A 17 mm motor in a steering servo needs its pinion. The plain shaft is 1.5 mm, ground to h6, and ends 1.8 mm above the gear deck; the motor's nose stops 0.2 mm below the deck. With the pinion already on, the motor is inserted from below through a 4.6 mm hole, and a ceiling lies 2.2 mm above the deck.

The mating wheel has 46 teeth, module 0.3, 20°, profile shift -0.4, and lies from 0.3 to 1.4 mm above the deck on an axis 8.43 mm away. The reduction is 4.6:1.

The motor reverses constantly, runs at up to 24,500 rpm and gives 8.3 mN m at stall. Its rear is open, so the shaft can be backed while something is pushed on. 30,000 pieces a year; greased.

The 4.6 mm hole limits the tip diameter and the ratio fixes ten teeth. Shifted by +0.4 to keep the roots from being undercut, the pinion is 3.84 mm across and passes with room to spare.

There is no space for a set screw or a flat, so it is a press fit. The bore is reamed 1.48 mm, a nominal 0.02 mm under the shaft. About 0.5 mm of metal remains between bore and tooth root to hold that grip. The grip at the loosest fit is still to be tested against stall torque.

Brass C360 turns, reams and hobs cleanly at this size. The length is 1.8 mm, so the pinion starts at deck level, ends flush with the shaft and covers the wheel's full face. The lower end of the bore has a 0.3 mm chamfer, because the shaft enters there.

CAD program (CadQuery, mm):

```python
"""Motor pinion."""

import math
import cadquery as cq

MOUTH = 0.3  # the lead-in of seats, bores and pins
STAGE_1 = (0.3, 10, 46, 0.4, 0.015, 0.055)
PRESSURE_ANGLE = 20
MOTOR_PINION_L, MOTOR_PINION_BORE = 1.8, 1.48  # pressed flush with the end of the motor's 1.5 shaft, R7 on h6


def turned(profile):
    """A solid of revolution about z from (radius, z) corners."""
    return cq.Workplane("XZ").polyline(profile).close().revolve(360, (0, 0, 0), (0, 1, 0))


def tip_d(stage, wheel):
    module, pinion_teeth, wheel_teeth, shift, *_ = stage
    return module * (wheel_teeth + 2 - 2 * shift if wheel else pinion_teeth + 2 + 2 * shift)


def teeth(stage, wheel):
    """The outline of a stage's wheel or pinion, with a tooth on +x."""
    module, count, shift = stage[0], stage[2 if wheel else 1], stage[3] * (-1 if wheel else 1)
    angle, pitch_r, tip_r = math.radians(PRESSURE_ANGLE), module * count / 2, tip_d(stage, wheel) / 2
    base_r, root_r = pitch_r * math.cos(angle), tip_r - 2.25 * module
    thick = module * (math.pi / 2 + 2 * shift * math.tan(angle)) - stage[5 if wheel else 4]

    def flank(r, side, k):
        roll = math.acos(min(1, base_r / r))
        turn = thick / (2 * pitch_r) + math.tan(angle) - angle - math.tan(roll) + roll
        a = side * turn + k * 2 * math.pi / count
        return r * math.cos(a), r * math.sin(a)

    foot_r = max(base_r, root_r)
    mid_r = 0.6 * foot_r + 0.4 * tip_r
    outline = cq.Workplane("XY").moveTo(*flank(root_r, -1, 0))
    for k in range(count):
        if k > 0:
            outline = outline.lineTo(*flank(root_r, -1, k))
        if foot_r > root_r:
            outline = outline.lineTo(*flank(foot_r, -1, k))
        a = k * 2 * math.pi / count
        outline = (
            outline.threePointArc(flank(mid_r, -1, k), flank(tip_r, -1, k))
            .threePointArc((tip_r * math.cos(a), tip_r * math.sin(a)), flank(tip_r, 1, k))
            .threePointArc(flank(mid_r, 1, k), flank(foot_r, 1, k))
        )
        if foot_r > root_r:
            outline = outline.lineTo(*flank(root_r, 1, k))
    return outline.close()


def bored(outside, bore, top=0.1, bottom=0.1):
    """Closes a blank's outline round a bore, with a chamfer at each end: the larger one leads its mate in."""
    z0, z1, r = outside[0][1], outside[-1][1], bore / 2
    return [*outside, (r + top, z1), (r, z1 - top), (r, z0 + bottom), (r + bottom, z0)]


def disc_blank(stage, wheel, face):
    tip = tip_d(stage, wheel) / 2
    return [(tip - 0.1, 0), (tip, 0.1), (tip, face - 0.1), (tip - 0.1, face)]


profile = bored(disc_blank(STAGE_1, False, MOTOR_PINION_L), MOTOR_PINION_BORE, bottom=MOUTH)

result = turned(profile).intersect(teeth(STAGE_1, False).extrude(MOTOR_PINION_L))
```
